A 13 t machine tool stands on six M30 levelling screws, and each needs a pad between its flat end and a concrete floor. Take the screw's axis as datum: the machine's outer face is 50 mm in front of it, and the machine's underside is 28 mm above the floor. Fitters place and shift the pads by hand from outside, so a pad may stand out up to 150 mm beyond that face. While the machine is being levelled a screw can press with 40 kN; the concrete may see 8 N/mm² at most. The screw is turned under load and must not wander off. Oil and water lie on the floor at times. 120 pads are needed a year.

The pad has to spread 40 kN and still be reachable from outside. I cut it from 20 mm S235 plate, 145 x 220 mm with 12 mm corner radii, which leaves 8 mm under the machine. Its middle lies 75 mm outward of the screw, so it stands 135 mm out of the face, where a fitter can grip it.

That offset has a price. Only 35 mm of pad lies behind the screw, so about 3 x 35 = 105 mm of its length bears. The peak is 2 x 40,000 / (145 x 105) = 5.3 N/mm², within the floor's 8.

A milled seat, 31 mm across and 5 mm deep, keeps the 30 mm screw in place while it turns. Crosswise through this seat, with 15 mm of steel left under the screw, the pad bends at about 100 N/mm², which S235 bears. Plain plate needs no tooling for 120 pieces.

The part in build123d (millimetres):

```python
"""Floor pad."""

from math import cos, radians, sin, tan
from build123d import *

X = Vector(1, 0, 0)
Y = Vector(0, 1, 0)
Z = Vector(0, 0, 1)
CUT = Mode.SUBTRACT


def both(half):
    return (-half, half)


def around(middle, width):
    return (middle - width / 2, middle + width / 2)


FLOOR_PAD = (145, 220, 20)
FLOOR_PAD_OUT = 75
DIMPLE = 5


def bent(points, radii, closed=False):
    """Straights and tangent arcs through the corners; an arc shrinks to the room that its legs leave."""
    points = [Vector(p) for p in points]
    count, corners, edges = len(points), [], []
    for k, (corner, radius) in enumerate(zip(points, radii)):
        if not radius or not closed and k in (0, count - 1):
            corners.append((corner, None, corner))
            continue
        near = [(k - 1) % count, (k + 1) % count]
        back, on = ((points[n] - corner).normalized() for n in near)
        half = radians(back.get_angle(on)) / 2
        room = min((points[n] - corner).length * (0.5 if radii[n] else 1) for n in near)
        leg = min(radius / tan(half), room)
        crown = corner + (back + on).normalized() * leg * (1 - sin(half)) / cos(half)
        corners.append((corner + back * leg, crown, corner + on * leg))
    for k, (start, crown, end) in enumerate(corners):
        if crown is not None:
            edges.append(Edge.make_three_point_arc(start, crown, end))
        following = corners[(k + 1) % count][0]
        if (closed or k < count - 1) and (following - end).length > 1e-6:
            edges.append(Edge.make_line(end, following))
    return Wire(edges)


def rect(us, vs, radius=0):
    return [(us[0], vs[0], radius), (us[1], vs[0], radius), (us[1], vs[1], radius), (us[0], vs[1], radius)]


def extruded(axis, outline, span, edge=0):
    """A sketch of corners (u, v, radius), extruded over span; edge chamfers both ends. u, v are y, z along "x"; x, z along "y"; x, y along "z"."""
    k = "xyz".index(axis)
    corners = [[*p[:2][:k], span[0], *p[:2][k:]] for p in outline]
    sketch = Face(bent(corners, [p[2] if len(p) > 2 else 0 for p in outline], closed=True))
    solid = Solid.extrude(sketch, (X, Y, Z)[k] * (span[1] - span[0]))
    if edge:
        ends = solid.edges().group_by((Axis.X, Axis.Y, Axis.Z)[k])
        solid = solid.chamfer(edge, None, ends[0] + ends[-1])
    return solid


def prism(axis, outline, span, mode=Mode.ADD, edge=0):
    add(extruded(axis, outline, span, edge), mode=mode)


def rounds(d, starts, way, length, mode=Mode.ADD):
    add([Solid.make_cylinder(d / 2, length, Plane(start, z_dir=way)) for start in starts], mode=mode)


def holes(d, starts, way, depth):
    rounds(d, starts, way, depth, CUT)


with BuildPart() as pad:
    prism("z", rect(both(FLOOR_PAD[0] / 2), around(-FLOOR_PAD_OUT, FLOOR_PAD[1]), 12), (0, FLOOR_PAD[2]))
    holes(31, [(0, 0, FLOOR_PAD[2])], -Z, DIMPLE)

result = pad.part
```
